Design the floor of a small indoor robot car, 4,000 a year. Origin: middle of its underside, x along the car, z up.

Four gearmotors bolt on, shafts outward at x ±57, z −13, mounting faces at y ±47.5. Measured from each shaft toward the car's middle: a 4 mm pip at 11.25, two M3 screws at 20.5 (17.5 apart vertically), a strap catch at 30. An 8 mm collar surrounds the shaft. Between x ±20 and ±68 the gearcases reach in to y ±28.5 and up to z −1.75. Wheels, 68 mm across, fill y 57 to 85.

Six M3 posts stand at (±98, ±50.5) and (0, ±56). A circuit board hangs below from M3 points at x −31 and 26, y −9.5 and 13.5, and at (−81.5, 17.5). Its 17.4 × 5.75 socket rises at (−57.5, 23.5); two leads descend near (56.5, 23). Owners add modules with M3 and M4 screws.

Each wheel pushes up 6 N, 30 mm outside the face, and outward 2.4 N at ground level.

The motors need four upright faces under a flat floor. Folding them from the same sheet saves four brackets and their screws. I use 1.5 mm aluminium 5052-H32, cut by laser and bent at 1.5 mm inside radius.

Each flange is 57 mm long. Through its openings 33.6 mm remains, so 6 N × 30 mm plus 2.4 N × 34 mm gives 21 MPa, far below yield. Notches at the bend ends let the flanges fold without tearing the floor.

The upper motor screw holes lie within 1.5 mm of a bend. They are drilled in a jig afterwards, because bending would distort them; the lower motor screw holes are drilled with them.

The floor narrows beside the wheels and widens to about 142 mm at both ends, which meet most tall obstacles ahead before the wheels do. Side tabs reach out to the middle posts. The five board holes are 4.2 mm, for flush clinched standoffs. Windows of 20 × 10 mm pass the socket and leads, and a pattern of 3.2 and 4 mm holes serves the owner's modules; the 4 mm ones may need easing for M4 screws.

I keep the floor over the gearcases free of module holes: only about 2 mm is left there for a nut, where M3 takes 2.4 mm and M4 3.2 mm. All other holes also stay at least 6 mm from a standoff's centre, because clinching needs about that much sound sheet; holes at (−31, 18.5) and (24, −14.5) would come within 3.4 and 3.8 mm.

CAD program (FreeCAD, mm):

```python
"""Lower deck."""

import math
import FreeCAD as App
import Part
from FreeCAD import Vector

SIDES = (-1, 1)
LENGTH = 254
SHEET, BEND_R = 1.5, 1.5
AXLE_X, WHEEL_R = 57, 34
LOWER_Z = 47
M3_CLEAR = 3.2
M4_CLEAR = 4
WAIST_Y, TIP_X, TIP_Y, TAB_Y = 50, 93, 75, 74
BUMPER_R, BUMPER_Y = 160, 44
LOWER_TAB_W, LOWER_TAB_R, LOWER_TIP_R = 26, 4, 6
SENSOR_X, SENSOR_D = 97.5, 19
SLOT_W, LONG_SLOT_X, LONG_SLOT_L = 3.6, 115, 66
SLANT_SLOT_AT, SLANT_SLOT_L, SLANT_SLOT_ANGLE = (106.5, 51), 30, 60
WINDOW_X, WINDOW_Y, WINDOW, WINDOW_STEP = 57.5, 24, (20, 10), (6.5, 4)
KEY_SLOT_AT, KEY_SLOT = (37, 28), (12, 3)
TAB_SLOT_Y, TAB_SLOT = 48, (15, 4.5)
SWITCH_SLOT_AT, SWITCH_SLOT = (-17.5, 14), (8.5, 4.5)


def left_and_right(*points):
    return [(x, side * y) for x, y in points for side in SIDES]


def front_and_rear(*points):
    return [(end * x, y) for x, y in points for end in SIDES]


def four_times(*points):
    return left_and_right(*front_and_rear(*points))


POSTS = four_times((98, 50.5)) + left_and_right((0, 56))
MODULE_HOLES = front_and_rear((81.5, 17.5), (81.5, -20.5), (43.5, 17.5), (43.5, -20.5))
BOARD_POSTS = [(x, y) for x in (-31, 26) for y in (-9.5, 13.5)] + MODULE_HOLES[:1]
CLINCH_D = 4.2  # no other opening comes within 6 mm of these holes' centres
SMALL_HOLES = [
    *POSTS,
    *BOARD_POSTS[:4],
    *MODULE_HOLES,
    *four_times((123.5, 7), (115.5, 47.5), (108.5, 59), (7, 69.5), (84, 43.5)),
    (-24, -14.5),
    *left_and_right((-84.5, 5), (20, 23.5)),
]
# There are no module holes over the gearcases, where a nut has no room.
LARGE_HOLES = [*front_and_rear((26, 0), (WINDOW_X, 0)), (3.5, 0), *left_and_right((-106.5, 32))]
LOWER_HOLES = left_and_right((11, 42.5))
FLANGE_Y, FLANGE_X0, FLANGE_X1, FLANGE_BOTTOM, FLANGE_R = 47.5, 17.5, 74.5, 21, 3
BEND_Y = FLANGE_Y - BEND_R
RELIEF_Y, RELIEF_X, SHOULDER_X = 45, 78, 83
SHAFT_HOLE_D, PIP_HOLE_D, HOOK_HOLE = 11, 4.4, (8, 5.5)
MOUNT_X = 20.5
MOUNT_PITCH = 17.5
MOUNT_HOLES = left_and_right((MOUNT_X, MOUNT_PITCH / 2))
HOOK_X = 30
MODULE = 0.5
SPUR_STAGES = (((15, 8.7), (30, 16), 0.2), ((18, 10.2), (27, 14.4), 0.2), ((9, 5.8), (36, 18.7), 0.45))
PIN_X = MODULE * (SPUR_STAGES[0][0][0] + SPUR_STAGES[0][1][0]) / 2


def plate(wire):
    """A piece of sheet with the given outline, standing on the XY plane."""
    return Part.Face(wire).extrude(Vector(0, 0, SHEET))


def block(x, y, length, width):
    return Part.makeBox(length, width, SHEET, Vector(x - length / 2, y - width / 2, 0))


def disc(x, y, diameter):
    return Part.makeCylinder(diameter / 2, SHEET, Vector(x, y, 0))


def slot(x, y, pitch, width, angle=0):
    """A slot with the given distance between the centres of its round ends."""
    h, r = pitch / 2, width / 2
    shape = plate(Part.Wire([
        Part.LineSegment(Vector(-h, -r, 0), Vector(h, -r, 0)).toShape(),
        Part.Arc(Vector(h, -r, 0), Vector(h + r, 0, 0), Vector(h, r, 0)).toShape(),
        Part.LineSegment(Vector(h, r, 0), Vector(-h, r, 0)).toShape(),
        Part.Arc(Vector(-h, r, 0), Vector(-h - r, 0, 0), Vector(-h, -r, 0)).toShape(),
    ]))
    shape.Placement = App.Placement(Vector(x, y, 0), App.Rotation(Vector(0, 0, 1), angle))
    return shape


def round_corners(shape, radius, corners):
    """Fillet the upright edges of a plate at the given corners."""
    middles = [Vector(x, y, SHEET / 2) for x, y in corners]
    edges = [e for e in shape.Edges if any(e.CenterOfMass.distanceToPoint(m) < 0.01 for m in middles)]
    return shape.makeFillet(radius, edges)


def mirrored_four(shape):
    """The shape and its mirror images, front and rear, left and right."""
    pair = [shape, shape.mirror(Vector(0, 0, 0), Vector(1, 0, 0))]
    return pair + [s.mirror(Vector(0, 0, 0), Vector(0, 1, 0)) for s in pair]


def deck_plan(tip_r, tab_w, tab_r):
    """The floor's outline and most of its openings, before the room for the flanges is cut out."""
    end = LENGTH / 2
    shoulder = Vector(end - BUMPER_R + math.sqrt(BUMPER_R**2 - BUMPER_Y**2), BUMPER_Y, 0)
    tip = Vector(TIP_X, TIP_Y, 0)

    # The side arcs are tangent to the nose, so their centres lie on its radii through the shoulders.
    inward = (Vector(end - BUMPER_R, 0, 0) - shoulder).normalize()
    chord = tip - shoulder
    side_r = chord.dot(chord) / (2 * chord.dot(inward))
    centre = shoulder + inward * side_r
    middle = centre + ((shoulder + tip) * 0.5 - centre).normalize() * side_r

    right_shoulder = Vector(shoulder.x, -shoulder.y, 0)
    right_middle = Vector(middle.x, -middle.y, 0)
    right_tip = Vector(tip.x, -tip.y, 0)
    bumper = plate(Part.Wire([
        Part.Arc(right_shoulder, Vector(end, 0, 0), shoulder).toShape(),
        Part.Arc(shoulder, middle, tip).toShape(),
        Part.LineSegment(tip, right_tip).toShape(),
        Part.Arc(right_tip, right_middle, right_shoulder).toShape(),
    ]))
    bumper = round_corners(bumper, tip_r, left_and_right((TIP_X, TIP_Y)))
    waist = block(0, 0, 2 * TIP_X + 2, 2 * WAIST_Y)
    tabs = round_corners(block(0, 0, tab_w, 2 * TAB_Y), tab_r, four_times((tab_w / 2, TAB_Y)))
    plan = waist.fuse([bumper, bumper.mirror(Vector(0, 0, 0), Vector(1, 0, 0)), tabs]).removeSplitter()

    openings = [disc(x, y, SENSOR_D) for x, y in front_and_rear((SENSOR_X, 0))]
    openings += [slot(x, y, LONG_SLOT_L - SLOT_W, SLOT_W, 90) for x, y in front_and_rear((LONG_SLOT_X, 0))]
    for x, y in four_times(SLANT_SLOT_AT):
        openings.append(slot(x, y, SLANT_SLOT_L, SLOT_W, SLANT_SLOT_ANGLE * (-1 if x * y > 0 else 1)))
    for at, size in (
        (four_times((WINDOW_X, WINDOW_Y)), WINDOW),
        (four_times((WINDOW_X, WINDOW_Y - WINDOW[1] / 2)), (WINDOW_STEP[0], 2 * WINDOW_STEP[1])),
        (four_times(KEY_SLOT_AT), KEY_SLOT),
        (left_and_right((0, TAB_SLOT_Y)), TAB_SLOT),
        ([SWITCH_SLOT_AT], SWITCH_SLOT),
    ):
        openings += [block(x, y, *size) for x, y in at]
    openings += [disc(x, y, M3_CLEAR) for x, y in SMALL_HOLES]
    openings += [disc(x, y, M4_CLEAR) for x, y in LARGE_HOLES]
    return plan.cut(openings).removeSplitter()


def lower_plan():
    """The flat middle of the lower deck, up to the start of its four bends."""
    tab, outside = LOWER_TAB_W / 2, WAIST_Y + 1
    points = [
        (tab, outside), (tab, RELIEF_Y), (FLANGE_X0, RELIEF_Y), (FLANGE_X0, BEND_Y), (FLANGE_X1, BEND_Y),
        (FLANGE_X1, RELIEF_Y), (RELIEF_X, RELIEF_Y), (SHOULDER_X, WAIST_Y), (SHOULDER_X, outside),
    ]
    bay = plate(Part.makePolygon([Vector(x, y, 0) for x, y in points + points[:1]]))
    bay = round_corners(bay, 0.8, [(x, y) for x, y in points if y == RELIEF_Y])

    openings = mirrored_four(bay)
    openings += [disc(x, y, M3_CLEAR) for x, y in LOWER_HOLES]
    openings += [disc(x, y, CLINCH_D) for x, y in BOARD_POSTS]
    return deck_plan(LOWER_TIP_R, LOWER_TAB_W, LOWER_TAB_R).cut(openings).removeSplitter()


def flange_plan():
    """A rear flange, laid out downward from the end of its bend, with the openings for a TT gearmotor."""
    depth, axle = LOWER_Z - BEND_R - FLANGE_BOTTOM, LOWER_Z - BEND_R - WHEEL_R
    plan = Part.makeBox(FLANGE_X1 - FLANGE_X0, depth, SHEET, Vector(FLANGE_X0, 0, 0))
    plan = round_corners(plan, FLANGE_R, [(FLANGE_X0, depth), (FLANGE_X1, depth)])
    openings = [
        disc(AXLE_X, axle, SHAFT_HOLE_D),
        disc(AXLE_X - PIN_X, axle, PIP_HOLE_D),
        slot(AXLE_X - HOOK_X, axle, HOOK_HOLE[0] - HOOK_HOLE[1], HOOK_HOLE[1]),
    ]
    openings += [disc(AXLE_X - x, axle + y, M3_CLEAR) for x, y in MOUNT_HOLES]
    return plan.cut(openings)


face = App.Placement(Vector(0, FLANGE_Y, -BEND_R), App.Rotation(Vector(1, 0, 0), -90))
flange = flange_plan().transformed(face.toMatrix())
bend = Part.makePlane(FLANGE_X1 - FLANGE_X0, SHEET, Vector(FLANGE_X0, FLANGE_Y, -BEND_R))
bend = bend.revolve(Vector(0, BEND_Y, -BEND_R), Vector(1, 0, 0), 90)
flanges = mirrored_four(flange.fuse(bend).removeSplitter())
deck = lower_plan().fuse(flanges).removeSplitter()

result = deck
Part.show(result)
```
